A radio receiver's tray hangs behind a drone's tail between two side pieces, and this is the right-hand one. Measured from the craft's centre (x right, y forward, z up from the arms' underside), it is carried by a round post 5 mm across at (12.5, −104), between plates at z 11 and z 31. Two M3 cross bars end against its inner face at x 12.5, at (y, z) = (−113.5, 26) and (−123, 17.5), and carry the tray, which with its receiver weighs up to 20 g and sees 4 g; knocks in handling and 60 °C in a parked vehicle are harder on it, and 300 a year are wanted.

Flight puts less than 1 N on the tray, so handling decides the thickness. The cheek is a 4.3 mm web joined to a sleeve 8.8 mm across, which slips over the post before the upper plate goes on. The sleeve is 19.7 mm long in a 20 mm gap, so it never holds the plates apart. It could turn on its post, but the two cross bars tie it to the opposite side piece and stop that.

PETG withstands the parked vehicle, and printing suits 300 a year. It is printed on its top edge with the sleeve upright, which keeps the bore round. The 5.3 mm bore and 3.5 mm screw holes allow for printed holes closing up.

Screw heads sit in recesses 1.3 and 2.3 mm deep, leaving 3 and 2 mm of web under them. Outer edges are bevelled 0.8 mm.

The model, in CadQuery:

```python
"""Tail cheek right."""

import cadquery as cq

ARM_T = 8
PLATE_T = 3
CORNER_R = 2
M3_CLEAR = 3.2
PRINT_PLAY = 0.3  # added to a printed hole
POST_D, POST_L = 5, 20
MIDDLE_Z = ARM_T
BAY_Z = MIDDLE_Z + PLATE_T
TOP_Z = BAY_Z + POST_L
TAIL_POST = (12.5, -104)
CHEEK_PLAY, CHEEK_SLEEVE_D, CHEEK_BEVEL = PRINT_PLAY / 2, 8.8, 0.8
CHEEK_LOW, CHEEK_HIGH = BAY_Z + CHEEK_PLAY, TOP_Z - CHEEK_PLAY
TAIL_GAP, TAIL_CHEEK_T, TAIL_HEAD_D = 25, 4.3, 6.2
TAIL_BARS, TAIL_SINKS = [(-113.5, 26), (-123, 17.5)], (1.3, 2.3)
TAIL_WEB = [(TAIL_POST[1], CHEEK_LOW, 0), (TAIL_POST[1], CHEEK_HIGH, 0), (-121, CHEEK_HIGH, 4), (-128.5, 25, 3), (-128.5, 13, 4), (-112, CHEEK_LOW, CORNER_R)]

inside = cq.Workplane("YZ", origin=(TAIL_GAP / 2, 0, 0))
outside = inside.workplane(offset=TAIL_CHEEK_T)

cheek = inside.polyline([(y, z) for y, z, r in TAIL_WEB]).close().extrude(TAIL_CHEEK_T)
for y, z, r in TAIL_WEB:
    if r:
        middle = (TAIL_GAP / 2 + TAIL_CHEEK_T / 2, y, z)
        cheek = cheek.edges("|X").edges(cq.selectors.NearestToPointSelector(middle)).fillet(r)
cheek = cheek.faces(">X").edges("not >Y").chamfer(CHEEK_BEVEL)

post = cq.Workplane("XY", origin=(*TAIL_POST, CHEEK_LOW))
sleeve = post.circle(CHEEK_SLEEVE_D / 2).extrude(CHEEK_HIGH - CHEEK_LOW)
bore = post.circle((POST_D + PRINT_PLAY) / 2).extrude(CHEEK_HIGH - CHEEK_LOW)
cheek = cheek.union(sleeve).cut(bore)

for bar, sink in zip(TAIL_BARS, TAIL_SINKS):
    cheek = cheek.copyWorkplane(outside).pushPoints([bar]).cboreHole(M3_CLEAR + PRINT_PLAY, TAIL_HEAD_D, sink)

result = cheek
```
